Six connector pins must be joined to the winding of a stepper motor at 2 A each, on a small board inside the rear housing. This task covers its outline and holes; the copper is laid out afterwards. With the shaft's axis as zero, the 0.64 mm square pins stand 2.5 mm apart in a row at y = -28.9, and the connector is 17.4 mm wide with its mouth at y = -36.5. Wire ends of 0.4 mm, two at each centre tap, come up from the stator side at y = -21.2 and are soldered on the far face, away from the pins. Two plastic studs of 1.8 mm stand at (±12.8, -23.5). The housing leaves 31 mm of width as far as y = -26.2, then a 17.8 mm window; insulation fills everything within 20 mm of the axis. Plugging loads it with 40 N either way. Make 100,000 a year.

I use FR4, 1.2 mm thick, routed and drilled from panels. The outline is a T. A 17.4 mm wide tongue carries the connector out to its mouth at y = -36.5, and 30 mm wide wings, from y = -21.2 to -25.8, reach the studs. On a hard pull the wings stop against the housing, a few tenths away.

The wires arrive from below but are soldered above, where the iron has room. Six notches, 1 mm wide and 1.4 mm deep, let them round the inner edge in line with the pins. Two 0.4 mm wires fit side by side in one notch. The pin row lies 4.3 mm further out than the wires' ends, so soldering a wire doesn't remelt a pin's joint.

Pin holes are 0.95 mm, just over the 0.91 mm diagonal of the pin. Stud holes are 2 mm, with 0.1 mm of play all round.

CAD program (FreeCAD, mm):

```python
"""Board. The shaft's axis is x = y = 0. The wires are soldered on the face z = 0; the connector stands on the other, toward the stator."""

import FreeCAD as App
import Part
from FreeCAD import Vector

HOOD_Y = 36.5
POST_X = 12.8
POST_Y = 23.5
STUD_HOLE = 2
BOARD_T = 1.2
BOARD_R = 0.5
WING_W = 30
WING_IN = 21.2
WING_OUT = 25.8
WING_R = 2
NOTCH_W, NOTCH_Y, LAND_Y = 1, 22.6, 24.6  # each wire comes through a notch to its land on the open face
PINS = 6
PIN_PITCH = 2.5
PIN_ROW = 7.6
PIN_HOLE = 0.95
HEADER_W = 17.4
PIN_Y = HOOD_Y - PIN_ROW
PIN_XS = [(i - (PINS - 1) / 2) * PIN_PITCH for i in range(PINS)]
POSTS = [(-POST_X, -POST_Y), (POST_X, -POST_Y)]


def upright_edges(shape):
    return [e for e in shape.Edges if e.BoundBox.ZLength > BOARD_T / 2]


def notch(x):
    r = NOTCH_W / 2
    y_arc = -NOTCH_Y + r
    y_open = -WING_IN + 1
    left, right = Vector(x - r, y_arc, 0), Vector(x + r, y_arc, 0)
    end = Part.Arc(left, Vector(x, -NOTCH_Y, 0), right).toShape()
    sides = Part.makePolygon([right, Vector(x + r, y_open, 0), Vector(x - r, y_open, 0), left])
    return Part.Face(Part.Wire([end] + sides.Edges)).extrude(Vector(0, 0, BOARD_T))


def board_outline():
    """The wings take the studs; a hard pull on the plug lands them on the housing's wall."""
    wings = Part.makeBox(WING_W, WING_OUT - WING_IN, BOARD_T, Vector(-WING_W / 2, -WING_OUT, 0))
    wings = wings.makeFillet(WING_R, upright_edges(wings))
    header = Part.makeBox(HEADER_W, HOOD_Y - LAND_Y, BOARD_T, Vector(-HEADER_W / 2, -HOOD_Y, 0))
    outline = wings.fuse(header).removeSplitter()
    corners = [
        e for e in upright_edges(outline)
        if abs(abs(e.CenterOfMass.x) - HEADER_W / 2) < 0.01
    ]
    outline = outline.makeFillet(BOARD_R, corners)
    return outline.cut([notch(x) for x in PIN_XS])


holes = [Part.makeCylinder(PIN_HOLE / 2, BOARD_T, Vector(x, -PIN_Y, 0)) for x in PIN_XS]
holes += [Part.makeCylinder(STUD_HOLE / 2, BOARD_T, Vector(x, y, 0)) for x, y in POSTS]

board = board_outline().cut(holes)

result = board
Part.show(result)
```
